On a spraying drone, cross braces between the landing legs carry the tank. Each brace end has to be fixed to a leg by a pair of identical clamp pieces. There are four such joints, so 160,000 pieces are needed a year.

Taken from the leg's axis:

- The leg is a round tube, 28 mm in diameter with a 1.5 mm wall. It must not be drilled here.
- The brace ends in a flat 4 mm thick and 33 mm wide, which lies in a plane through the leg's axis. Its hole for an M5 screw is 29 mm from that axis.
- The brace leans up to 14° from square to the leg, to either side.
- The joint carries 250 N along the leg at peak lift, and must not slip.
- It is exposed to farm chemicals and washing.

Since the leg can't be drilled, the joint has to hold by friction. Each piece is a strap with a 4 mm thick arch of 14 mm inner radius and a flat flange on either side. The flanges lie 2 mm from the middle plane, so a pair closes exactly on the 4 mm brace. On the far side the same 4 mm stays open, and a second M5 screw, 23 mm from the axis, draws the arches onto the tube.

At 1.5 kN in that screw, friction is at least 2 × 0.15 × 1,500 = 450 N, against 250 N.

That pull sets the thickness of arch and flanges. The screw pulls 8.2 mm outside the middle of the arch's wall, where the 4 mm section has a modulus of 36 × 4² / 6 = 96 mm³, so the stress is 1,500 × 8.2 / 96 = 128 MPa, and 6063-T6 yields at about 170 MPa. A 3 mm strap would be too weak: its modulus is only 54 mm³, and the stress would be 1,500 × 8.3 / 54 = 230 MPa. The screw must be held to 1.5 kN, or about 1.5 N m on top of a lock nut's own drag; 3 kN would bend even the 4 mm strap.

The section is constant, so it is extruded in 6063-T6, sawn to 36 mm and drilled. That length covers the brace's 33 mm flat. The piece is symmetrical along the leg, so turning one over makes its partner, and one profile serves every joint.

The model, in build123d:

```python
"""Brace clamp. Two of these grip a leg and the flat end of a brace."""

from math import radians, tan
from build123d import *

DRAFT = 1.5
CLEAR = {3: 3.4, 4: 4.5, 5: 5.5, 6: 6.6, 8: 9}
LEG_D = 28
BRACE_WALL = 2
BRACE_EYE = 29  # from the leg's axis to the brace's bolt
STRAP_W, STRAP_T, STRAP_TAIL = 36, 4, -23  # the thickness bears 1.5 kN in the far screw
ADD, CUT = Mode.ADD, Mode.SUBTRACT
MIDDLE = [(0, 0)]


def rect(x0, x1, y0, y1):
    return [(x0, y0), (x1, y0), (x1, y1), (x0, y1)]


def lean(height, angle=DRAFT):
    return height * tan(radians(angle))


def spun(profile, spots=MIDDLE, mode=ADD, on=Plane.XY, arc=360):
    """Revolves the (radius, z) profile about the plane's normal, at each spot."""
    with BuildSketch(Plane.XZ) as sketch:
        Polygon(*profile, align=None)
    shape = revolve(sketch.sketch, Axis.Z, arc, mode=Mode.PRIVATE).solid()
    return add([shape.moved(on.location * Pos(*spot)) for spot in spots], mode=mode)


def posts(spots, d, z0, z1, draft=0, mode=ADD, on=Plane.XY, arc=360):
    """Round posts of diameter d at z0, narrowing toward z1."""
    spun([(0, z0), (d / 2, z0), (d / 2 - lean(abs(z1 - z0), draft), z1), (0, z1)], spots, mode, on, arc)


def holes(spots, d, z0, z1, draft=0, on=Plane.XY):
    posts(spots, d, z0, z1, draft, CUT, on)


def strap_section():
    with BuildSketch() as section:
        Circle(LEG_D / 2 + STRAP_T)
        Polygon(*rect(STRAP_TAIL - 7, BRACE_EYE + 7, BRACE_WALL, BRACE_WALL + STRAP_T), align=None)
        Polygon(*rect(-50, 50, -50, BRACE_WALL), align=None, mode=CUT)
        Circle(LEG_D / 2, mode=CUT)
        fillet(section.vertices(), 0.6)
    return section.sketch


with BuildPart() as clamp:
    extrude(strap_section(), amount=STRAP_W / 2, both=True)
    holes([(BRACE_EYE, 0), (STRAP_TAIL, 0)], CLEAR[5], -9, 0, on=Plane.XZ)

result = clamp.part
```
